We need the magnetic return path round the ring magnet of a small outer-rotor fan motor. The magnet is bonded ferrite, four poles, 32 mm outside, 28 mm inside and 12.4 mm high. It is glued in, with its lower end flush with this part's open end, where a Hall sensor reads it.

The part itself is glued into a plastic hub. Measured from the hub's floor, the pocket is 16.7 mm deep and 33.3 mm across at the floor, widening toward its mouth. A round boss stands in the middle, 7.4 mm across at the floor and 7.2 mm at its tip, and must centre the part. The stator comes within 4.7 mm of the floor. Speed is 2,300 rpm, so the magnet must run true. Quantity: 100,000 a year.

The flux needs soft magnetic steel, and a cup can be drawn from sheet in one stroke, so the yoke is DC01, 0.61 mm thick, with a zinc finish. It is blanked round, drawn, then pierced and trimmed.

The inside is 32.06 mm across, a close glue fit on the magnet. The outside, 33.28 mm, just enters the hub's pocket. A 7.4 mm hole in the floor fits the boss at its root and centres the cup.

Height and corner work together. The inside corner has a 2 mm radius, over three times the sheet's thickness, which suits drawing. With 15 mm overall height, the wall below that curve is straight for 12.4 mm, the magnet's own height. The curve alone does not stop the magnet flush: with 0.03 mm of play all round, it can slip about 0.3 mm further in. In the hub, the cup's rim lies 16.7 − 15 = 1.7 mm inside the pocket, so the magnet is pushed in with a flat-ended steel tube, 33 mm outside and 28 mm inside, which enters the pocket and stops on the rim. The hub then stands mouth down on the tube until the glue sets, which keeps the magnet flush with the cup's mouth. No separate ledge is needed. The floor also stays about 4 mm clear of the stator.

CAD program (CadQuery, mm):

```python
"""Yoke."""

import cadquery as cq

YOKE_T, YOKE_ID, YOKE_H, YOKE_HOLE, YOKE_CORNER = 0.61, 32.06, 15, 7.4, 2  # its hole centres on the hub's boss


def cup(wall):
    """The yoke's inside, grown by a wall; its floor is at z = 0 and its mouth toward -z."""
    return (
        cq.Workplane("XY", origin=(0, 0, -YOKE_H))
        .circle(YOKE_ID / 2 + wall)
        .extrude(YOKE_H - YOKE_T + wall)
        .faces(">Z")
        .edges()
        .fillet(YOKE_CORNER + wall)
    )


outside, inside = cup(YOKE_T), cup(0)
result = outside.cut(inside).faces(">Z").workplane(origin=(0, 0, 0)).hole(YOKE_HOLE)
```
